This frame closes one side of a pool robot's hood and carries that side's wheels, handle and cable. Heights are from the floor, depths from the robot's centre plane, x from mid-length. The hood's edge ends at depth 136. A 24 mm track runs centred on depth 187, over a drive pulley (x 0, height 120, hub 25 mm), idlers (x ±58, height 112.5) and a road wheel (x 0, height 49.5), the last three with 14.3 mm bores. Rollers with 68 mm collars turn at x ±170, height 43. A side panel meets the frame at depth 202. A handle pivot with a 16 x 11.85 mm neck slides 94 mm along x at height 208. A sprung latch holds it from inside, under a cover with screws at x ±22, height 184, and x ±37, height 229. The bottom lid's catch has a tongue 16 mm wide and 2.8 mm thick at x 0, its top at height 16.4. The drain valve is a 34 mm rubber disc. The motor unit hangs at height 90 from screws at x ±45, depth 160.3. A 23 mm plug passes through 46 mm left of the middle, seen from outside, at height 172. Expect 255 N on cable or handle, 2.5 kPa of suction, chlorine and sun; 8,000 a year.

So many pins, bosses and slots on one wall call for a moulding, and sun and pool water for ASA. The wall is 3.2 mm with 0.6 degrees of draft.

The rim starts at depth 128 and laps the hood by 8 mm. Four lugs at the skirt and two ties under the top take screws. The ties reach under the hood and carry the cable's pull, while claws on both slopes hold the hood's edge against suction.

Wheel pins are 14 mm with 8.4 mm bores, open at the end so that the side panel can support them there; a 34 mm pin held at one end only would lean under the track. The drive hub gets a 25.3 mm bush. Cradles 69.2 mm across hold the roller collars while the panel is off.

The handle slot is 110 x 12 mm in a border sunk 2 mm. The cable hole is 24 mm, which clears the plug by 0.5 mm all round. A ribbed opening low in the wall takes a drain valve.

The model, in FreeCAD:

```python
"""Cable side frame, seen from outside: x from mid-length, y up from the floor (names in _H), z out from the robot's centre plane (names in _Y)."""

import math
import FreeCAD as App
import Part
from FreeCAD import Vector

WALL = 3.2
DRAFT = 0.6
TOP_H, SHOULDER_R, SLOPE = 276, 45, 58
NOSE_X, NOSE_H, NOSE_R = 118, 128, 42
SKIRT_X, SKIRT_H, TUCK_R = 120, 19, 8
SEAM_Y, LAP, LAP_PLAY = 128, 8, 0.2
SIDE_Y, SIDE_R = 168, 26
HOOD_WALL = 2.8
BEAD_W, BEAD_T = 4, 2
SEAM_SCREWS = [(124.5, 24), (125, 62)]
LUG_T = 3
TIE_X = (-24, 24)
TIE_Y = 131.5
TIE_H = 259
TIE_W, TIE_T, TIE_END_Y, TIE_HOLE = 12, 2.2, 125, 3.8
CLAW_H, CLAW_T, CLAW_DEPTH, CLAW_PLAY, CLAW_LEAD = (194, 232), 2, 13, 0.05, 3
BOSS_TOP_H, BOSS_FOOT, BOSS_Y, BOSS_DRAFT, BOSS_R = 241, (141, 110), 191, 5, 7
ARCH_H, ARCH_END_R, FENDER_X, FENDER_Y, CHEEK_H = 161, 21, 163, 202, 80
DRAIN_AT, DRAIN_D, DRAIN_SPOKES, DIAPHRAGM = (84, 46), 28, 6, (5.6, 34, 1)
SHOULDER_D, SQUEEZED = 5.4, 0.8  # the washer of a rubber valve is screwed down on a shoulder
CABLE_AT = (46, 172)
CABLE_HOLE = 24
STRIKE_W, STRIKE_H, STRIKE_LEAD, RAMP = 32, 6.5, 5, 30
CRADLE_PLAY, CRADLE_X, CRADLE_WEB = 0.6, 152, (30, 56)
AXLE_X = 170
AXLE_H = 43
RUN = 0.3  # play of a moulded bore on its pin
COLLAR_R = 34
TRACK_Y = 187
TRACK_W = 24
RIM = TRACK_W / 2 + 0.5  # half the width of a wheel's rim
WEB = 3
DRIVE_H, ROAD_H = 120, 49.5
GUIDE_X = 58
GUIDE_H = 112.5
PIN_D, PIN_BORE = 14, 8.4
DRIVE_HUB_D = 25
PIVOT_H = 208
SLOT_L, SLOT_W, SLOT_RECESS = 110, 12, 2
NOTCH_W, NOTCH_H = 26, 220.5
LATCH_Y = 173.5
LATCH_T = 2.6
LATCH_POSTS = (22, 184)
POST_END_Y = LATCH_Y - LATCH_T - 0.3
CHAMBER_X = 67.5
COVER_H = (146, 221.5, 241.5)
COVER_POSTS = (37, 229)
COVER_SCREWS = [(side * x, h) for x, h in (LATCH_POSTS, COVER_POSTS) for side in (-1, 1)]
LATCH_SEAT_H = 170
BOX_H = 86
BOX_FLANGE = (114, 290, 4)
POST_X = 45
POST_Y = 160.3
POST_L = 16
LID_T = 2.5
LID_H = SKIRT_H - LID_T
CATCH_T = 2.8
TONGUE_W = 16
ARCH_R = (AXLE_X ** 2 + (ARCH_H - AXLE_H) ** 2 - ARCH_END_R ** 2) / (2 * (ARCH_H - AXLE_H - ARCH_END_R))
TUCK_X = NOSE_X - NOSE_H + NOSE_R * math.sqrt(2)
HOOD_INSET = WALL + LAP_PLAY + HOOD_WALL
WALL_Y = SIDE_Y - WALL
SLOT_BACK_Y = BOSS_Y - SLOT_RECESS - 3
ORIGIN, X, Y, Z = Vector(0, 0, 0), Vector(1, 0, 0), Vector(0, 1, 0), Vector(0, 0, 1)


def tan(degrees):
    return math.tan(math.radians(degrees))


def polar(r, degrees):
    return r * math.cos(math.radians(degrees)), r * math.sin(math.radians(degrees))


def rect(w, h, r=0, at=(0, 0)):
    return [(at[0] + sx * w / 2, at[1] + sy * h / 2, r) for sx, sy in ((1, -1), (1, 1), (-1, 1), (-1, -1))]


def oval(w, h, at=(0, 0)):
    return rect(w, h, min(w, h) / 2, at)


def both(half):
    """A symmetric outline from its right half."""
    return half + [(-p[0], *p[1:]) for p in half[::-1] if p[0]]


def outline(points, inset=0, z=0):
    """A closed wire through corners (x, y) or (x, y, radius), moved inward by inset."""
    spots = [Vector(p[0], p[1], z) for p in points]
    sense = math.copysign(1, sum(a.cross(b).z for a, b in zip(spots, spots[1:] + spots[:1])))
    corners = []
    for k, p in enumerate(spots):
        u, v = (p - spots[k - 1]).normalize(), (spots[(k + 1) % len(spots)] - p).normalize()
        turn = math.atan2(u.cross(v).z, u.dot(v))
        p = p + Vector(0, 0, sense).cross(u + v) * (inset / (1 + u.dot(v)))
        r = points[k][2] if len(points[k]) > 2 else 0
        r = max(r - inset * math.copysign(1, turn * sense), 0.2) if r else 0
        reach = r * math.tan(abs(turn) / 2)
        middle = p + (v - u).normalize() * (r / math.cos(turn / 2) - r) if r else None
        corners.append((p - u * reach, middle, p + v * reach))
    edges = []
    for (a, middle, b), (c, _, _) in zip(corners, corners[1:] + corners[:1]):
        if middle is not None:
            edges.append(Part.Arc(a, middle, b).toShape())
        if (c - b).Length > 1e-4:
            edges.append(Part.LineSegment(b, c).toShape())
    return Part.Wire(edges)


def prism(points, z0, z1, draft=0, inset=0):
    """An outline extruded from z0 to z1, narrowing on the way by its draft."""
    if not draft:
        return Part.Face(outline(points, inset, z0)).extrude(Vector(0, 0, z1 - z0))
    return Part.makeLoft([outline(points, inset, z0), outline(points, inset + abs(z1 - z0) * tan(draft), z1)], True, True)


def peg(d, z0, z1, draft=0, at=(0, 0)):
    """A round pin or hole from z0 to z1, narrowing on the way by its draft."""
    length = abs(z1 - z0)
    if draft:
        pin = Part.makeCone(d / 2, d / 2 - length * tan(draft), length)
    else:
        pin = Part.makeCylinder(d / 2, length)
    if z1 < z0:
        pin.rotate(ORIGIN, X, 180)
    return pin.translated(Vector(at[0], at[1], z0))


def sleeve(d, bore, z0, z1, draft=DRAFT, at=(0, 0)):
    """A ring wall that stands on z0 and thins toward z1."""
    return peg(d, z0, z1, draft, at).cut(peg(bore, z0, z1, -draft, at))


def span(x0, x1, y0, y1, r=0):
    return rect(abs(x1 - x0), abs(y1 - y0), r, ((x0 + x1) / 2, (y0 + y1) / 2))


def eased(solid, z, radius):
    """The solid with the edges of its face at z rounded."""
    edges = [e for e in solid.Edges
             if abs(e.CenterOfMass.z - z) < 1e-3 and all(abs(v.Z - z) < 1e-3 for v in e.Vertexes)]
    return solid.makeFillet(radius, edges)


def slope_x(h, inset=0):
    """Where the hood's sloping face is at a height."""
    nx, nh = polar(1, 90 - SLOPE)
    return NOSE_X + (NOSE_R - inset - nh * (h - NOSE_H)) / nx


def hood_profile(skirt=True):
    """Flat top, sloping faces, a round nose that tucks in over each brush, and the skirt of the filter cavity."""
    tip = (slope_x(0) - TUCK_X) / (1 + 1 / tan(SLOPE))
    foot = [(SKIRT_X, 0), (SKIRT_X, SKIRT_X - TUCK_X, TUCK_R)] if skirt else [(TUCK_X, 0, NOSE_R)]
    return both(foot + [(tip + TUCK_X, tip, NOSE_R), (slope_x(TOP_H), TOP_H, SHOULDER_R)])


def arch(inset, z0, z1, draft):
    """The round of the fender, ARCH_R less inset at z0."""
    centre = (0, ARCH_H - ARCH_R)
    return peg(2 * (ARCH_R - inset), z0, z1, draft, centre).rotated(Vector(*centre, 0), Z, -90)


def boss_profile():
    x, h = BOSS_FOOT
    return both([(x + 20 / tan(SLOPE), h - 20), (x - (BOSS_TOP_H - h) / tan(SLOPE), BOSS_TOP_H, 18)])


def boss(inset):
    """The raised boss that carries the handle, or the room in it."""
    return eased(prism(boss_profile(), SIDE_Y - 12, BOSS_Y - inset, BOSS_DRAFT, inset), BOSS_Y - inset, BOSS_R - inset)


def latch_notch():
    return prism(rect(NOTCH_W, 30, 1.5, (0, NOTCH_H + 15)), SIDE_Y + 0.5, BOSS_Y + 1, -DRAFT, 0.2)


def under_skirt():
    return prism(span(-200, 200, -50, SKIRT_H), SEAM_Y, FENDER_Y, -DRAFT)


def strike_ramp():
    corners = [(STRIKE_H, WALL_Y), (STRIKE_H + STRIKE_LEAD, WALL_Y), (STRIKE_H, WALL_Y + STRIKE_LEAD * tan(RAMP))]
    profile = Part.makePolygon([Vector(-STRIKE_W, y, z) for y, z in corners + corners[:1]])
    return Part.Face(profile).extrude(Vector(2 * STRIKE_W, 0, 0))


def wheel_pins():
    return [(-GUIDE_X, GUIDE_H), (GUIDE_X, GUIDE_H), (0, ROAD_H)]


def frame_bowl(inset):
    """The end of the hood, or the room in it: rounded above the fender, square below it."""
    z0, z1 = SEAM_Y, SIDE_Y - inset
    under = arch(inset - (FENDER_Y - z0) * tan(DRAFT), z0, FENDER_Y, DRAFT)
    round_end = eased(prism(hood_profile(False), z0, z1, DRAFT, inset), z1, SIDE_R - inset)
    square_end = prism(hood_profile(), z0, z1, DRAFT, inset).common(under)
    return round_end.cut(under).fuse(square_end).removeSplitter()


swell = (FENDER_Y - WALL_Y) * tan(DRAFT)
frame = frame_bowl(0)
# bead along the seam
bead = eased(prism(hood_profile(False), SEAM_Y, SEAM_Y + BEAD_W, DRAFT, -BEAD_T), SEAM_Y + BEAD_W, 1.5)
frame = frame.fuse(bead.common(prism(span(-200, 200, CHEEK_H, 300), SEAM_Y, SIDE_Y)))
frame = frame.fuse(boss(0).common(prism(span(-148, 148, 101, TOP_H), SIDE_Y - 13, BOSS_Y + 1)))
# fender over the track, with a cheek beside each brush
fender = arch(-swell, WALL_Y, FENDER_Y, DRAFT)
frame = frame.fuse(fender.common(prism(span(-FENDER_X, FENDER_X, CHEEK_H, TOP_H), WALL_Y, FENDER_Y, DRAFT)))
frame = frame.cut(arch(WALL, SIDE_Y, FENDER_Y + 1, -DRAFT))
frame = frame.cut(frame_bowl(WALL))
frame = frame.cut(boss(WALL).cut(arch(0, SIDE_Y - 13, BOSS_Y, -DRAFT)))
# cradles that hold the brushes by their collars against the track's pull while the side panel is off
seat, axis = 2 * (COLLAR_R + CRADLE_PLAY), (AXLE_X, AXLE_H)
cradle = peg(seat + 8, WALL_Y, SIDE_Y, at=axis).fuse(prism(span(SKIRT_X - 2, CRADLE_X, *CRADLE_WEB), WALL_Y, SIDE_Y))
cradle = cradle.cut(peg(seat, WALL_Y, SIDE_Y, at=axis))
cradle = cradle.common(prism(span(0, CRADLE_X, 0, CHEEK_H), WALL_Y, SIDE_Y))
frame = frame.fuse([cradle, cradle.mirror(ORIGIN, X)])
frame = frame.cut(under_skirt())
# slot for the handle's pivot in its sunk border, and the notch for the latch
frame = frame.fuse(prism(oval(SLOT_L + 16, SLOT_W + 12, (0, PIVOT_H)), BOSS_Y - WALL + 0.5, SLOT_BACK_Y, 5))
frame = frame.cut(prism(oval(SLOT_L + 14, SLOT_W + 11, (0, PIVOT_H)), BOSS_Y, BOSS_Y - SLOT_RECESS, 45))
frame = frame.cut(prism(oval(SLOT_L, SLOT_W, (0, PIVOT_H)), SLOT_BACK_Y, BOSS_Y))
frame = frame.cut(latch_notch())
# spring pocket, and posts for the latch and its cover
inside = BOSS_Y - WALL
pocket = both([(6.4, LATCH_SEAT_H - 2.2), (6.4, LATCH_SEAT_H + 17), (4.2, LATCH_SEAT_H + 17), (4.2, LATCH_SEAT_H)])
frame = frame.fuse(prism(pocket, inside, LATCH_Y + 0.2, DRAFT))
frame = frame.fuse(prism(span(-0.9, 0.9, LATCH_SEAT_H - 1, LATCH_SEAT_H + 17), inside, LATCH_Y + 9, DRAFT))
for at in COVER_SCREWS:
    frame = frame.fuse([peg(7.2, inside, POST_END_Y, DRAFT, at), prism(rect(14, 1.8, 0, at), inside, LATCH_Y + 0.2, DRAFT)])
    frame = frame.cut(peg(2.95, POST_END_Y, inside - 3, DRAFT, at))
# walls that close the latch's chamber at both sides
room = boss(WALL / 2)
frame = frame.fuse([prism(span(x - 1.2, x + 1.2, COVER_H[0] + 2.5, TOP_H), inside + 1, WALL_Y, DRAFT).common(room)
                    for x in (-CHAMBER_X, CHAMBER_X)])
# wheel pins, the bush of the drive, and stiffening ribs
for at in wheel_pins():
    frame = frame.fuse(peg(PIN_D, SIDE_Y, FENDER_Y - 0.1, DRAFT, at))
    frame = frame.cut([peg(PIN_BORE, FENDER_Y, SIDE_Y, DRAFT, at), peg(PIN_BORE + 1.6, FENDER_Y, FENDER_Y - 1.4, 30, at)])
frame = frame.fuse(peg(DRIVE_HUB_D + 6, SIDE_Y, TRACK_Y - RIM - WEB - 0.3, 1, (0, DRIVE_H)))
frame = frame.cut(peg(DRIVE_HUB_D + RUN, WALL_Y, TRACK_Y, -DRAFT, (0, DRIVE_H)))
frame = frame.fuse([prism(span(x - 1, x + 1, SKIRT_H + 3, top), SIDE_Y, SIDE_Y + 3, 2)
                    for x, top in ((-108, 126), (-36, 150), (36, 150), (108, 126))])
# drain opening with a screw boss for its diaphragm
spoke = prism(span(0, DRAIN_D, -1.2, 1.2), WALL_Y, SIDE_Y, -1)
drain = sleeve(DRAIN_D, 10, WALL_Y, SIDE_Y, 1)
for k in range(DRAIN_SPOKES):
    drain = drain.cut(spoke.rotated(ORIGIN, Z, 360 * k / DRAIN_SPOKES))
frame = frame.cut(drain.translated(Vector(*DRAIN_AT, 0)))
top = SIDE_Y + SQUEEZED * DIAPHRAGM[2]
frame = frame.fuse([peg(7, WALL_Y, WALL_Y - 5.4, DRAFT, DRAIN_AT), peg(SHOULDER_D, SIDE_Y, top, at=DRAIN_AT)])
frame = frame.cut(peg(2.9, top, WALL_Y - 5.4, DRAFT, DRAIN_AT))
# posts for the motor unit
foot = BOX_H + BOX_FLANGE[2]
for x in (-POST_X, POST_X):
    frame = frame.fuse(prism(span(x - 4.2, x + 4.2, foot, foot + POST_L, 1), WALL_Y, POST_Y - 4.2, DRAFT))
    frame = frame.cut(Part.makeCylinder(3.3 / 2, POST_L - 1, Vector(x, foot - 1, POST_Y), Y))
# strike for the lid's catch, whose ramp and flanks also centre the lid, and lugs for the hood
knee, lead = STRIKE_H + STRIKE_LEAD, STRIKE_LEAD * tan(RAMP)
strike = both([(STRIKE_W / 2 - lead, STRIKE_H, 1), (STRIKE_W / 2, knee), (STRIKE_W / 2, SKIRT_H + 2)])
frame = frame.fuse(prism(strike, WALL_Y, SIDE_Y))
frame = frame.cut(strike_ramp())
frame = frame.cut(prism(span(-TONGUE_W / 2 - 0.5, TONGUE_W / 2 + 0.5, LID_H - CATCH_T - 0.25, LID_H + 0.3), WALL_Y, SIDE_Y))
for side in (1, -1):
    for x, h in SEAM_SCREWS:
        lug = span(side * (SKIRT_X - 2), side * (x + 4), h - 4.5, h + 4.5)
        frame = frame.fuse(prism([(*p[:2], 4 if abs(p[0]) > x else 0) for p in lug], SEAM_Y, SEAM_Y + LUG_T))
        frame = frame.cut(peg(3.8, SEAM_Y, SEAM_Y + LUG_T, at=(side * x, h)))
# ties reach under the hood's bosses and take the cable's pull; their webs stop on the hood's edge against the pump's suction
edge, bowl = SEAM_Y + LAP, frame_bowl(WALL / 2)
for x in TIE_X:
    tie = span(x - TIE_W / 2, x + TIE_W / 2, TIE_H - TIE_T, TIE_H)
    frame = frame.fuse([
        prism(tie, edge, WALL_Y, -DRAFT),
        prism(tie, edge, TIE_END_Y + 1, DRAFT),
        prism(tie, TIE_END_Y + 1, TIE_END_Y, 25, (edge - TIE_END_Y - 1) * tan(DRAFT)),
    ])
    frame = frame.fuse(prism(span(x - 1, x + 1, TIE_H - 1, TOP_H), WALL_Y, edge, DRAFT).common(bowl))
    frame = frame.cut(Part.makeCylinder(TIE_HOLE / 2, TIE_T + 2, Vector(x, TIE_H - TIE_T - 1, TIE_Y), Y))
# claws reach behind the hood's edge on both slopes, and keep it in the lap against the pump's suction
grip, floor = -HOOD_INSET - CLAW_PLAY, edge + 0.3
knee = grip - (floor - SEAM_Y - CLAW_LEAD) * tan(DRAFT)
notch = [(0, SEAM_Y), (0, floor), (grip, floor, 0.3), (knee, SEAM_Y + CLAW_LEAD), (knee - CLAW_LEAD * tan(RAMP), SEAM_Y)]
claw = prism(span(-CLAW_DEPTH, 0, -CLAW_T / 2, CLAW_T / 2), WALL_Y, SEAM_Y, DRAFT)
claw = claw.cut(prism(notch, -CLAW_T, CLAW_T).rotated(ORIGIN, X, 90))
claws = [claw.rotated(ORIGIN, Z, 90 - SLOPE).translated(Vector(slope_x(h), h, 0)).common(bowl) for h in CLAW_H]
frame = frame.fuse(claws + [c.mirror(ORIGIN, X) for c in claws])

frame = frame.cut(peg(CABLE_HOLE, BOSS_Y - WALL, BOSS_Y, -1, (-CABLE_AT[0], CABLE_AT[1])))

result = frame.removeSplitter()
Part.show(result)
```
